The moving end of a cable chain has to be carried by the vertical unit of a gantry. I need the piece between the two.

Measure from the foot of the unit's plate, at the middle of its front face: x right, y back, z up. The plate's rear face is y 10, with M3 threads at x 3 and 23, z 179. The chain's end piece is 30 mm wide, centred on y 37, and must sit on a surface at z 196. It has holes for M3 screws at x 14 and 25, put in from above; there is no room to hold a nut below.

A junction box stands to the left, up to x -16, and a cover wall to the right at x 31.5. Chain and cables weigh little: allow 10 N with jerks, starting and stopping all day. One per machine, 300 machines a year.

A shelf behind an upright plate is a job for one bend. I cut the bracket from 1.5 mm steel by laser, fold it to an L and powder coat it.

The shelf is 33 mm wide and reaches to y 54, past the chain's rear edge at y 52. The upright leg is 24 mm high, with two 3.4 mm holes for screws into the plate. Their heads stay well below the shelf, so a key reaches them from behind.

The load of 10 N acts 27 mm from the plate: 270 N mm. Between and beside the leg's two holes 26.2 mm of width remain, with a section modulus of 26.2 x 1.5² / 6 = 9.8 mm³, so the stress is about 28 MPa. That is low for steel, even with constant reversals. Shelf and leg together give by about 0.1 mm.

Two 4.2 mm holes take M3 clinch nuts, so the chain is screwed on from above with one hand. The right edge, at x 30, clears the cover.

The part in CadQuery (millimetres):

```python
"""Chain bracket."""

import cadquery as cq

SHEET = 1.5  # all folded pieces; the inside radius is one thickness
CLEAR = {2.5: 2.9, 3: 3.4, 4: 4.5, 5: 5.5, 6: 6.6}
CLINCH_HOLE = {3: 4.2, 4: 5.4}
BEAM_BOTTOM = 462
BEAM_H = 125
BEAM_TOP = BEAM_BOTTOM + BEAM_H
LINK_H = 20
CHAIN_Y = 205
CHAIN_R = 47.5
CHAIN_TAKE_OFF = 42
CHAIN_LOW = BEAM_TOP + LINK_H / 2
CHAIN_END_SCREWS = (17, 28)
Z_FACE = 168
Z_FOOT = 486
Z_PLATE_T = 10
CHAIN_SEAT = CHAIN_LOW + 2 * CHAIN_R - LINK_H / 2 - Z_FOOT
CHAIN_BRACKET_SCREWS = [(x, CHAIN_SEAT - 17) for x in (3, 23)]
CHAIN_BRACKET_NUTS = [(CHAIN_TAKE_OFF - k, CHAIN_Y - Z_FACE) for k in CHAIN_END_SCREWS]

part = (
    cq.Workplane("YZ", origin=(-3, 0, 0))
    .polyline([
        (Z_PLATE_T, CHAIN_SEAT - 24),
        (Z_PLATE_T, CHAIN_SEAT),
        (54, CHAIN_SEAT),
        (54, CHAIN_SEAT - SHEET),
        (Z_PLATE_T + SHEET, CHAIN_SEAT - SHEET),
        (Z_PLATE_T + SHEET, CHAIN_SEAT - 24),
    ])
    .close()
    .extrude(33)
    .edges("<Y and >Z")
    .fillet(2 * SHEET)
    .edges(cq.selectors.NearestToPointSelector((13.5, Z_PLATE_T + SHEET, CHAIN_SEAT - SHEET)))
    .fillet(SHEET)
)

part = (
    part.copyWorkplane(cq.Workplane("XZ", origin=(0, Z_PLATE_T, 0)))
    .pushPoints(CHAIN_BRACKET_SCREWS)
    .hole(CLEAR[3], SHEET)
)
part = (
    part.copyWorkplane(cq.Workplane("XY", origin=(0, 0, CHAIN_SEAT)))
    .pushPoints(CHAIN_BRACKET_NUTS)
    .hole(CLINCH_HOLE[3], SHEET)
)

result = part
```
